A camera dolly's drive wheel pulls off by hand, yet when it is on, the coupling must turn, centre and carry it without any play, since play shows as a jerk in the film. This part is the shaft's half of that coupling; the socket in the wheel will be made to match and may be 24 mm outside. Measured back from the knurled end of the 6 mm steel shaft, a coil spring 8.4 mm outside bears on the part at 6 mm with 8 N, and a fixed shim lies at 12 mm. The shaft may stand up to 1.2 mm further out or 1.5 mm further in, and screw heads in the socket stand 1.2 mm beyond its nominal end. Torque peaks at 0.2 N m; volume is 10,000 a year.

A tapered fit that a spring keeps closed has no play at any position of the shaft. So the part is a cone with 12 teeth, tapering at 5°. It is 19.6 mm across at its wide end, which leaves the 24 mm socket a wall.

At 0.2 N m the flanks carry about 22 N round the shaft. Their taper turns that into roughly 2 N of push-out, which the 8 N spring outweighs. The tooth tips stand at least 0.2 mm clear of the socket, so that flanks seat and tips don't. This takes a cut of 0.4 mm: it starts from the sharp corners and shrinks with the cone to 0.37 mm, and the 0.35 mm rounding that cone and socket share already takes 0.16 mm of it. That leaves 0.24 mm at the wide end and 0.21 mm at the narrow one. A cut of 0.2 mm would leave only 0.04 mm and 0.02 mm, which the scatter of casting can use up.

The cone ends flush with the shaft, 1.2 mm short of the screw heads, and its back is 1.5 mm from the shim, so neither stops it early. A pocket 4.5 mm deep in its back takes the spring.

It is die-cast in zinc round the shaft's end, which needs no key or pin. The gate is on the back, and the teeth are used as cast.

The part in CadQuery (millimetres):

```python
"""Output cone. Cast round the output shaft's end; it centres, carries and turns the drive wheel.
It ends short of the wheel screws' heads by the shaft's outward travel, so that it always seats on its flanks.
x runs outward along the shaft, whose end is at x = 82"""

import math
import cadquery as cq

BUSH = (6.03, 10, 12)
BUSH_X = 57.5
BUSH_END = BUSH_X + BUSH[2]
SHAFT_X, SHAFT_D = (50.5, 82), 6
CONE_X, CONE_R, CONE_TEETH, CONE_ANGLE, CONE_CLEAR = (71.5, SHAFT_X[1]), (8.2, 10.2), 12, 5, 0.4  # sharp roots and tips at its wide end; the tips' rounding takes 0.16 of the clearance
SHIM = (6.1, 12, 0.5)  # DIN 988
PRELOAD_D = 8.4
PRELOAD_L = 6
PRELOAD_X = BUSH_END + SHIM[2]


def polar(radius, degrees):
    return radius * math.cos(math.radians(degrees)), radius * math.sin(math.radians(degrees))


def cone_radius(radius, x):
    """What a radius at the coupling's wide end has shrunk to at x."""
    return radius * (1 - (x - CONE_X[0]) * math.tan(math.radians(CONE_ANGLE)) / CONE_R[1])


def serration(end):
    """The coupling's tapered teeth, up to x = end. The cone and the wheel's socket share their flanks, so that they meet without play"""
    def star(x):
        corners = [polar(cone_radius(CONE_R[k % 2], x), 180 * k / CONE_TEETH) for k in range(2 * CONE_TEETH)]
        return cq.Sketch().polygon([*corners, corners[0]]).vertices().fillet(0.35).reset()

    start = CONE_X[0]
    return (
        cq.Workplane("YZ", origin=(start, 0, 0))
        .placeSketch(star(start), star(end).moved(cq.Location((0, 0, end - start))))
        .loft(ruled=True)
    )


(front, end), tip = CONE_X, CONE_R[1] - CONE_CLEAR
envelope = (
    cq.Workplane("XY")
    .polyline([(front, 0), (front, tip), (end - 1.5, cone_radius(tip, end - 1.5)), (end, cone_radius(CONE_R[0], end) - 0.3), (end, 0)])
    .close()
    .revolve(360, (0, 0, 0), (1, 0, 0))
)
preload_bore = (
    cq.Workplane("YZ", origin=(front, 0, 0))
    .circle(PRELOAD_D / 2 + 0.5)
    .extrude(PRELOAD_X + PRELOAD_L - front, taper=3)
)
shaft = cq.Workplane("YZ", origin=(SHAFT_X[0], 0, 0)).circle(SHAFT_D / 2).extrude(SHAFT_X[1] - SHAFT_X[0])

result = serration(end).intersect(envelope).cut(preload_bore).cut(shaft)
```
